The backbone of a side-mounted wafer robot carries the lift's rails inside and hangs from the host outside. Robot axis x = y = 0, foot z = 0, host toward +x; mm.

- Base plate at z 0: M6 at (100, ±84) and (119, ±54), 6 mm dowels at (104, ±68).
- Top plate at z 631.65: M6 at (130, 0) and (130, ±23), M4 at (116, ±54).
- Two rails 15 wide: seats x 82, centred y ±72, M4 every 60 from z 73 to 613.
- Lift screw between them: keep free |y| up to 27, x to 129, z 0 to 570. Its top block seats at x 92, M4 at y ±40, z 533.
- Host brackets: seats x 117, at z 270 and 528; M8 at y ±53, 5 mm dowels at y ±65.
- Room: radius 140; |y| 101.46 at the sides, where the edges of the body's sheet shells stand.
- Loads: 160 N m on the rails, 200 N m and 560 N at the brackets.
- 300 a year, little tooling money.

The rails want a stiff wall, and the screw wants a deep channel in it. Cut from solid, that starts as 20 kg of billet (632 × 200 × 60 mm), so it is sand cast in A356; a pattern is cheap enough for 300 a year.

The back follows a radius of 139 mm. A channel 62 mm wide and 41 deep clears the screw's parts and leaves 8 mm behind its middle. Beside it the wall is 6 mm, stiffened by 5 mm ribs in seven bays, each with one diagonal a side. The 200 N m become 200 / 0.258 = 780 N in and out at the brackets, so solid bosses 26 mm high stand there and take the M8 heads from inside.

Pockets have 1 degree of draft and R4 corners, the channel 2 degrees. Only seats, ends and holes are machined. The sides stay as cast, at |y| 100, which leaves about 1.5 mm a side to the shells' edges for the casting's scatter and paint. At |y| 101.5 they would run 0.04 mm into those edges. The rail pads are cast proud at x 79 and milled to 82, which leaves 3 mm shoulders outside them; the one on the -y side aligns its rail.

The part in build123d (millimetres):

```python
"""Spine."""

from dataclasses import dataclass
from functools import cache
from math import cos, hypot, radians, sin, tan
from build123d import *

STROKE, LIFT_NOW = 400, 3  # stroke, and height above the lower stop
BODY_H = 660
BASE_H = 22
TOP_T = 6.35
FRAME_H = BODY_H - TOP_T - BASE_H
TOP_SCREW_R, SPINE_TOP_X, SPINE_TOP_PITCH, SPINE_CORNER_ANGLE = 128, 130, 23, 25
SPINE_R, SPINE_HALF, SPINE_X, SPINE_WALL = 139, 100, 90, 6  # the sides, as cast, stand clear of the shells' edges at |y| 101.46
SPINE_FLANGE, SPINE_RIB, SPINE_HUMP, SPINE_DRAFT, SPINE_FILLET, SPINE_CORNER = 22, 5, 37, 2, 3, 4
RIB_HEIGHTS = [122, 209.5, 387, 472]
UPPER_BOSS, LOWER_BOSS = (536, 562), (279, 305)
CHANNEL_HALF, CHANNEL_X, CHANNEL_CORNER = 31, 131, 8
PAD_Y, PAD_X, RAIL_X, RAIL_Y, SPINE_TOOLING_Y = (62, 85), 79, 82, 72, 42
SEAT_X, SEAT_Y, MOUNT_BOLT_Y, MOUNT_DOWEL_Y = 117, 38.5, 53, 68
UPPER_BRACKET_T = 24
LOWER_BRACKET_T = 26
RAIL_Z = 85
RAIL_W = 15
RAIL_PITCH = 60
CARRIAGE_Z = 98
NOSE_H = 30
BUMPER_H = 20
TOP_BLOCK_Z = CARRIAGE_Z + NOSE_H + STROKE - LIFT_NOW + BUMPER_H
TOP_BLOCK_H = 20
EAR_X = 92
EAR_HALF = 45
EAR_SCREW_Y = 40
DOWEL_GRIP = 0.02
THREAD = {2.5: (0.45, 2.05, 2.9), 2.845: (0.635, 2.3, 3.2), 3: (0.5, 2.5, 3.4), 3.505: (0.794, 2.7, 3.8), 4: (0.7, 3.3, 4.5), 5: (0.8, 4.2, 5.5),
          6: (1, 5, 6.6), 8: (1.25, 6.8, 9), 12: (1.5, 10.5, 12.5), 16: (1.5, 14.5, 17)}
COUNTERBORE = {3: 6.5, 4: 8, 5: 9.5, 6: 11, 8: 14}
DRILL_POINT = 118
UP = (0, 0, 1)
DOWN = (0, 0, -1)
EAST = (1, 0, 0)
WEST = (-1, 0, 0)
NORTH = (0, 1, 0)


def polar(r, angle, x=0, y=0):
    return x + r * cos(radians(angle)), y + r * sin(radians(angle))


def both(*spots):
    """Each spot and its mirror image across the x axis."""
    return [(x, side * y) for x, y in spots for side in (1, -1)]


def top(spots, z):
    return [((x, y, z), DOWN) for x, y in spots]


def under(spots, z):
    return [((x, y, z), UP) for x, y in spots]


def side(spots, x, way):
    return [((x, y, z), way) for y, z in spots]


@dataclass(frozen=True)
class Holes:
    """Like holes: where each enters and which way, the drill and its depth, and what follows it."""
    name: str
    at: list
    d: float
    depth: float
    through: bool = True
    tap: float = 0
    thread: float = 0
    ream: bool = False
    sink: float = 0
    bore: tuple = (0, 0)
    seat: bool = False


def clearance(name, size, at, depth, sink=False, head=0):
    return Holes(name, at, THREAD[size][2], depth, sink=2.24 * size * sink, bore=(COUNTERBORE[size], head) if head else (0, 0))


def tapped(name, size, at, depth, through=False):
    pitch, core, _ = THREAD[size]
    return Holes(name, at, core, depth + (0 if through else 3 * pitch), through, size, depth)


def reamed(name, d, at, depth, through=False):
    return Holes(name, at, d, depth, through, ream=True)


def mouths(holes):
    return [Plane(at, z_dir=-Vector(way)).location for at, way in holes.at]


def drill(*sets):
    """Cuts each set of holes into the part that is being built."""
    for h in sets:
        d, depth = (h.tap if h.tap and h.through else h.d), h.depth + 0.4 * h.through
        point = 0 if h.through or h.seat else h.d / 2 / tan(radians(DRILL_POINT / 2))
        mouth = [(d, 0.4)]
        if h.tap and not h.through:
            mouth = [(h.tap, 0.4), (h.tap, -h.thread), (d, -h.thread)]
        if h.sink:
            mouth = [(h.sink, 0.4), (h.sink, 0), (d, (d - h.sink) / 2)]
        if h.bore[0]:
            mouth = [(h.bore[0], 0.4), (h.bore[0], -h.bore[1]), (d, -h.bore[1])]
        outline = Wire.make_polygon([(r / 2, 0, z) for r, z in [(0, 0.4), *mouth, (d, -depth), (0, -depth - point)]])
        with Locations(*mouths(h)):
            add(Solid.revolve(Face(outline), 360, Axis.Z), mode=Mode.SUBTRACT)


def span(x0, x1, width, mode=Mode.ADD):
    """A rectangle from x0 to x1 about the x axis, in the sketch that is being built."""
    with Locations(((x0 + x1) / 2, 0)):
        Rectangle(x1 - x0, width, mode=mode)


SPINE_FLANGE_SPOTS = both((119, 54))
SPINE_FOOT_SPOTS, SPINE_DOWEL_SPOTS = both((100, 84)), both((104, 68))
SPINE_TOP_SPOTS = [(SPINE_TOP_X, k * SPINE_TOP_PITCH) for k in (-1, 0, 1)]
SPINE_CORNER_SPOTS = both(polar(TOP_SCREW_R, SPINE_CORNER_ANGLE))
RAIL_HOLE_ZS = [RAIL_Z + 10 + k * RAIL_PITCH for k in range(10)]
UPPER_BOLT_Z, LOWER_BOLT_Z = UPPER_BOSS[1] - UPPER_BRACKET_T / 2, LOWER_BOSS[1] - LOWER_BRACKET_T / 2
SPINE_RAIL_HOLES = tapped("rail screws", 4, side([(y, z - BASE_H) for y in (-RAIL_Y, RAIL_Y) for z in RAIL_HOLE_ZS], RAIL_X, EAST), 8)
SPINE_BOLT_HOLES = clearance("bracket bolts", 8, side([(s * MOUNT_BOLT_Y, z - BASE_H) for z in (UPPER_BOLT_Z, LOWER_BOLT_Z) for s in (1, -1)], SPINE_X, EAST), SEAT_X - SPINE_X, head=9)
SPINE_EAR_HOLES = tapped("top block screws", 4, side([(s * EAR_SCREW_Y, TOP_BLOCK_Z + TOP_BLOCK_H / 2 - BASE_H) for s in (1, -1)], EAR_X, EAST), 12)
SPINE_SEAT_DOWELS = reamed("bracket dowels", 5 - DOWEL_GRIP, side([(s * (MOUNT_DOWEL_Y - 3), z - BASE_H) for z in (UPPER_BOLT_Z, LOWER_BOLT_Z) for s in (1, -1)], SEAT_X, WEST), 8)
SPINE_FOOT_HOLES = tapped("base screws", 6, under(SPINE_FOOT_SPOTS, 0), 13)
SPINE_FLANGE_HOLES = tapped("base screws, through the flange", 6, under(SPINE_FLANGE_SPOTS, 0), SPINE_FLANGE + 0.5, True)
SPINE_FOOT_DOWELS = reamed("base dowels", 6 - DOWEL_GRIP, under(SPINE_DOWEL_SPOTS, 0), 11)
SPINE_TOP_HOLES = tapped("top plate screws", 6, top(SPINE_TOP_SPOTS, FRAME_H), 12)
SPINE_CORNER_HOLES = tapped("corner screws", 4, top(SPINE_CORNER_SPOTS, FRAME_H), 11)
SPINE_TOOLING_HOLES = Holes("hold-down holes", side([(s * SPINE_TOOLING_Y, SPINE_FLANGE / 2) for s in (1, -1)], SPINE_X, EAST), THREAD[6][2], SPINE_R - SPINE_X)
INNER_FACE = Plane((0, 0, 0), x_dir=NORTH, z_dir=EAST)


def spine_bays():
    """Floor and ceiling of each bay between two ribs."""
    ribs = sorted([(BASE_H, BASE_H + SPINE_FLANGE), *[(z - SPINE_RIB / 2, z + SPINE_RIB / 2) for z in RIB_HEIGHTS], LOWER_BOSS, UPPER_BOSS, (BASE_H + FRAME_H - SPINE_FLANGE, BODY_H)])
    return [(a[1] - BASE_H, b[0] - BASE_H) for a, b in zip(ribs, ribs[1:])]


@cache
def bay_pockets(height):
    """The four pockets of a bay, one on each side of each of its two diagonal ribs."""
    start, end, out = (SPINE_HUMP, 3), (SPINE_HALF, height - 14), SPINE_HALF + 14
    slope = (end[1] - start[1]) / (end[0] - start[0])
    shift = SPINE_RIB / 2 * hypot(1, slope)
    rib = lambda y, s: (y, start[1] + slope * (y - start[0]) + s * shift)
    on_rib = lambda z, s: (start[0] + (z - start[1] - s * shift) / slope, z)
    floor, pockets = INNER_FACE.offset(SPINE_X + SPINE_WALL), []
    for outline in ([rib(SPINE_HUMP, 1), on_rib(height, 1), (SPINE_HUMP, height)], [on_rib(0, -1), (out, 0), rib(out, -1)]):
        with BuildPart() as pocket:
            with BuildSketch(floor):
                Polygon(*outline, align=None)
            extrude(amount=SPINE_R - SPINE_X - SPINE_WALL)
            draft(pocket.faces().filter_by(Axis.X, reverse=True), floor, -SPINE_DRAFT / 2)
            fillet(pocket.edges() - pocket.edges().group_by(Axis.X)[-1], SPINE_CORNER)
        pockets += [pocket.part, pocket.part.mirror(Plane.XZ)]
    return pockets


def spine_channel():
    """The room of the ball screw, open at the foot."""
    with BuildPart() as channel:
        with BuildSketch(INNER_FACE.offset(SPINE_X)):
            with Locations((0, FRAME_H - SPINE_FLANGE)):
                RectangleRounded(2 * CHANNEL_HALF, FRAME_H + 20, 12, align=(Align.CENTER, Align.MAX))
        extrude(amount=CHANNEL_X - SPINE_X, taper=SPINE_DRAFT)
        fillet(channel.edges().group_by(Axis.X)[-1], CHANNEL_CORNER)
    return channel.part


def spine_casting(stock=0):
    """The spine before its channel is taken out; stock, which is 0 here, would thicken its ends and its rail pads for machining."""
    with BuildPart() as part:
        with BuildSketch(Plane.XY.offset(-stock)) as section:
            Circle(SPINE_R)
            span(SPINE_X, SPINE_R + 1, 2 * SPINE_HALF, Mode.INTERSECT)
            lean = (SPINE_X - PAD_X + stock) * tan(radians(SPINE_DRAFT))
            for s in (1, -1):
                Polygon(*[(SPINE_X, s * PAD_Y[1]), (PAD_X - stock, s * (PAD_Y[1] - lean)), (PAD_X - stock, s * (PAD_Y[0] + lean)), (SPINE_X, s * PAD_Y[0])][::s], align=None)
            fillet([v for v in section.vertices() if abs(v.X - SPINE_X) < 0.01 and abs(v.Y) < SPINE_HALF - 1], SPINE_FILLET)
        extrude(amount=FRAME_H + 2 * stock)
        add([Pos(0, 0, low) * pocket for low, high in spine_bays() for pocket in bay_pockets(round(high - low, 2))], mode=Mode.SUBTRACT)
    return part.part


def rail_seat(s):
    """The y range that is milled down for a rail; the shoulder on the -y side is the datum."""
    return sorted((s * (PAD_Y[0] - 4), s * (RAIL_Y + RAIL_W / 2 + 0.5 * (s > 0))))


def ear_seat():
    with BuildSketch(INNER_FACE.offset(SPINE_X - 1)) as seat:
        with Locations((0, TOP_BLOCK_Z + TOP_BLOCK_H / 2 - BASE_H)):
            RectangleRounded(2 * EAR_HALF + 10, TOP_BLOCK_H + 6, 6)
    return seat.sketch


def bracket_seats():
    with BuildSketch(INNER_FACE.offset(SEAT_X)) as seats_:
        for low, high in (UPPER_BOSS, LOWER_BOSS):
            with Locations(*[(s * (SEAT_Y + 25), (low + high) / 2 - BASE_H) for s in (1, -1)]):
                RectangleRounded(50, high - low + 4, 6)
    return seats_.sketch


def by_bays(spine):
    """The same solid, with its round back parted into shorter faces along the middle of each cross rib."""
    ribs = Compound([Edge.make_circle(SPINE_R, Plane.XY.offset(z - BASE_H)) for z in RIB_HEIGHTS])
    return Part(spine.split(ribs, Keep.ALL))


casting, channel = spine_casting(), spine_channel()
with BuildPart() as part:
    add(casting)
    add(channel, mode=Mode.SUBTRACT)
    for s in (1, -1):
        y0, y1 = rail_seat(s)
        with Locations((RAIL_X, (y0 + y1) / 2, 0)):
            Box(10, y1 - y0, FRAME_H, align=(Align.MAX, Align.CENTER, Align.MIN), mode=Mode.SUBTRACT)
    extrude(bracket_seats(), SPINE_R - SEAT_X, mode=Mode.SUBTRACT)
    extrude(ear_seat(), EAR_X - SPINE_X + 1, mode=Mode.SUBTRACT)
    drill(SPINE_RAIL_HOLES, SPINE_BOLT_HOLES, SPINE_EAR_HOLES, SPINE_SEAT_DOWELS, SPINE_FOOT_HOLES, SPINE_FOOT_DOWELS, SPINE_TOOLING_HOLES)
    drill(SPINE_FLANGE_HOLES, SPINE_TOP_HOLES, SPINE_CORNER_HOLES)

result = by_bays(part.part)
```
